A ball screw moves a robot's arm. If the control fails, the nut must land on a rubber ring before it reaches the screw's bearing block. This part holds the ring at the right height and also the foot of the bellows. 800 a year.

Heights are along the screw, from the axis on which the unit rocks:
- the block's top face is at 30 mm, with a 28 mm bore down to a bearing at 24 mm, which must not be touched;
- the nut's underside may come down to 96.5 mm before it meets the ring, which is 34 mm outside, 23 mm inside and 20 mm high;
- the screw turns in the middle, 20 mm across;
- the bellows has a cuff for a 38 mm seat 7 mm long, on the block, and 36 mm of room inside its folds.

The nut lands with up to 3.5 kN.

The heights set the length: 96.5 less the ring's 20 puts the top at 76.5 mm. From there down it is a plain tube, 34 mm outside like the rubber ring and 22 mm inside, 1 mm clear of the screw and of the folds.

At the block it widens to 38 mm for 7 mm, which is the bellows' seat. The same shoulder rests on the block's face and takes the landing there. A 27.9 mm foot drops into the bore to centre the sleeve and stops at 24.5 mm, half a millimetre short of the bearing, so the sleeve passes no blow to it. The bearing still bears the screw's pull while the motor drives the nut onto the ring.

The tube's area is 528 mm², so 3.5 kN gives under 7 MPa. Aluminium is ample and quick to turn from bar in one piece. The sleeve is bonded into the block and the ring onto its top, so neither needs a thread.

The part in build123d (millimetres):

```python
"""Stop sleeve. Its shoulder takes the lower bellows' cuff, and its top the buffer that ends the stroke backward."""

import math
from typing import NamedTuple
from build123d import *

SHOULDER_Z = 700  # above the floor
LEVER = 135  # crank, tail of the upper arm, lever of the lower arm
CRANK_STOPS = (-26.5, 56.5)
BUFFER_H = 20
UNIT_X = -152
UNIT_Z = 510
LEAD_IN = 0.5


def polar(r, angle, centre=(0, 0)):
    return (centre[0] + r * math.cos(math.radians(angle)), centre[1] + r * math.sin(math.radians(angle)))


class Round(NamedTuple):
    """A turned shape along z. outside and bore read z, d, z, d, ..., z; a groove is (d, from, to)."""
    outside: tuple
    bore: tuple = ()
    grooves: tuple = ()

    def corners(self, inside=False):
        """(r, z) along the outside or the bore, with a lead-in on every edge that stands out."""
        row, out, points = (self.bore, -1, []) if inside else (self.outside, 1, [])
        if not row:
            return [(0, self.outside[0]), (0, self.outside[-1])]
        zs, rs = row[::2], [d / 2 for d in row[1::2]]
        thin = self.bore and min(self.outside[1] - self.bore[1], self.outside[-2] - self.bore[-2]) < 5
        c = 0.3 if thin else LEAD_IN
        for k, r in enumerate(rs):
            for z, way, other in ((zs[k], 1, k - 1), (zs[k + 1], -1, k + 1)):
                proud = r > 0 and (not 0 <= other < len(rs) or out * (r - rs[other]) > 1.5 * c)
                points += [(r - out * c, z), (r, z + way * c)][::way] if proud and zs[k + 1] - zs[k] > 3 * c else [(r, z)]
        return points


def spun(points):
    """The solid of revolution of an (r, z) outline."""
    with BuildPart() as solid:
        with BuildSketch(Plane.XZ):
            Polygon(*points, align=None)
        revolve(axis=Axis.Z)
    return solid.part


def tube(d, bore, z0, z1):
    return spun([(bore / 2, z0), (d / 2, z0), (d / 2, z1), (bore / 2, z1)])


def nut_reach(rise):
    """From the pivot to the nut's journal, with its lever this far above level."""
    return math.dist(polar(LEVER, 180 - rise, (0, SHOULDER_Z)), (UNIT_X, UNIT_Z))


BLOCK_TOP = 30
BELLOWS_CUFF, CUFF_LENGTH, THRUST_Z = 38, 7, 24  # each cuff is clamped on a spigot of this size
NUT_LOW = -30
NUT_BUFFER_Z = round(nut_reach(CRANK_STOPS[0]), 1) + NUT_LOW - CUFF_LENGTH - BUFFER_H
STOP_SLEEVE = Round((THRUST_Z + 0.5, 27.9, BLOCK_TOP, BELLOWS_CUFF, BLOCK_TOP + CUFF_LENGTH, 34, NUT_BUFFER_Z), (THRUST_Z + 0.5, 22, NUT_BUFFER_Z))
CELL = Rot(0, 0, 90)  # the robot faces +x in its own frames, and +y where it stands


def way(frame, x=0, y=0, z=1):
    return [round(v, 6) for v in (CELL * frame * Pos(x, y, z)).position - (CELL * frame).position]


shape = STOP_SLEEVE

with BuildPart() as solid:
    add(spun(shape.corners() + shape.corners(inside=True)[::-1]))
    for d, z0, z1 in shape.grooves:
        add(tube(d + 4, d, z0, z1), mode=Mode.SUBTRACT)

result = solid.part
```
